Two of a quadcopter's four rotors turn clockwise, seen from above, and need this 3 inch propeller.

- Drive: a motor that gives 13 mN m at 33,000 rpm. Lift should be about 1.5 N.
- Seat: a flat 8.8 mm across, with a 1.47 mm shaft standing 4.7 mm above it.
- Fixing holes: two M2 screws, 8 mm long under the head, 5 mm apart across the axis. They enter a tapped web 2.6 mm thick and must not come through it.
- Room: the nearest fixed part is 39.9 mm from the axis.
- It hits grass and branches, and is thrown away when bent.
- The shop cannot mould polycarbonate thinner than 1 mm.

Allow for 20,000 a year, before spares.

Three blades put more area into a fixed 76.2 mm circle than two. Their pitch is about 40 mm from a radius of 14 mm outward: the angle falls from 36° at the root to 10° at the tip.

Efficient outer blades must be thin, which rules out polycarbonate here. I mould PA6, 1.8 mm thick at the root and 0.45 mm at the tip, with 0.3 mm edges, all measured parallel to the axis. Square to its sloping surface, the root is about 1.5 mm thick. Each blade pulls outward with about 48 N at full speed. Over 7.8 mm² at the hub that is 6 MPa, before bending.

The hub is 5.8 mm high, so the screws enter the web by 2.2 mm, nominally 0.4 mm short of its far side. An M2 screw 8 mm long may be 0.29 mm over length: the longest enters by 2.49 mm and stops 0.11 mm short, where with a 5.5 mm hub it would come through by 0.19 mm. The shortest still enters by 1.91 mm. The 1.5 mm bore centres on the shaft.

The hub is widest at 2.7 mm up and tapers 0.7° both ways, so the mould can part there. Two pockets from below, between the screw holes, core out the thick plastic. The tips clear the nearest part by just over 1.7 mm.

CAD program (FreeCAD, mm):

```python
"""Propeller CW."""

import math
import FreeCAD as App
import Part
from FreeCAD import Vector

PROP_D, HUB_D, HUB_H, HUB_BORE, HUB_HOLE, T_MOUNT, BLADES = 76.2, 9.6, 5.8, 1.5, 2.2, 5, 3
HUB_WAIST, HUB_POCKET_D, HUB_ROOF, DRAFT = 2.7, 2.2, 1.3, 0.7
BLADE_EDGE, BLADE_CAMBER = 0.3, 0.04
BLADE_FULLNESS = ((0, 0), (0.08, 0.65), (0.2, 0.95), (0.4, 1), (0.65, 0.88), (0.85, 0.55), (1, 0))  # thickness along the chord
BLADE = [(3.6, 2.6, -2.6, 2.7, 36, 1.8), (6.5, 3.3, -3.4, 2.7, 33, 1.6), (10, 4, -4.3, 2.8, 28, 1.4), (14, 4.2, -4.6, 3, 24, 1.2),
         (20, 4.1, -4.1, 3.4, 18, 1), (26, 3.8, -3.2, 3.7, 14, 0.8), (32, 3.1, -2.5, 3.7, 11, 0.7), (35.5, 2.5, -2.2, 3.5, 10, 0.65),
         (37.3, 2, -2, 3.4, 10, 0.55), (PROP_D / 2, 1.1, -1.6, 3.35, 10, 0.45)]


def camber_point(row, along, hand):
    """The point on a blade section's mean line, from 0 at its leading edge to 1 at its trailing edge."""
    radius, lead, trail, height, pitch, _ = row
    chord = lead - trail
    rise = (0.5 - along) * chord * math.tan(math.radians(pitch)) + 4 * BLADE_CAMBER * chord * along * (1 - along)
    return Vector(radius, hand * (lead - along * chord), height + rise)


def blade_section(row, hand):
    def skin(side):
        return [camber_point(row, u, hand) + Vector(0, 0, side * (BLADE_EDGE + (row[5] - BLADE_EDGE) * f) / 2) for u, f in BLADE_FULLNESS]

    def spline(points):
        curve = Part.BSplineCurve()
        curve.interpolate(points)
        return curve.toShape()

    upper, lower = skin(1), skin(-1)
    return Part.Wire([spline(upper), Part.makeLine(upper[-1], lower[-1]), spline(lower[::-1]), Part.makeLine(lower[0], upper[0])])


hand = -1

blade = Part.makeLoft([blade_section(row, hand) for row in BLADE], True, False, False, 8)
lean, bore, rim = math.tan(math.radians(DRAFT)), HUB_BORE / 2, HUB_D / 2
top = rim - lean * (HUB_H - HUB_WAIST)

profile = [(bore + 0.3, 0), (rim - lean * HUB_WAIST, 0), (rim, HUB_WAIST), (top, HUB_H - 0.2), (top - 0.2, HUB_H), (bore, HUB_H), (bore, 0.3)]
outline = Part.makePolygon([Vector(x, 0, z) for x, z in profile + profile[:1]])
hub = Part.Face(outline).revolve(Vector(0, 0, 0), Vector(0, 0, 1), 360)

blades = [blade.rotated(Vector(0, 0, 0), Vector(0, 0, 1), i * 360 / BLADES) for i in range(BLADES)]
propeller = hub.fuse(blades).removeSplitter()

for side in (1, -1):
    hole = Part.makeCone(HUB_HOLE / 2 + lean * HUB_H, HUB_HOLE / 2, HUB_H, Vector(side * T_MOUNT / 2, 0, 0))
    propeller = propeller.cut(hole)
for side in (1, -1):
    pocket = Part.makeCone(HUB_POCKET_D / 2, HUB_POCKET_D / 2 - lean * HUB_H, HUB_H - HUB_ROOF, Vector(0, side * (rim + bore) / 2, 0))  # coring
    propeller = propeller.cut(pocket)

result = propeller
Part.show(result)
```
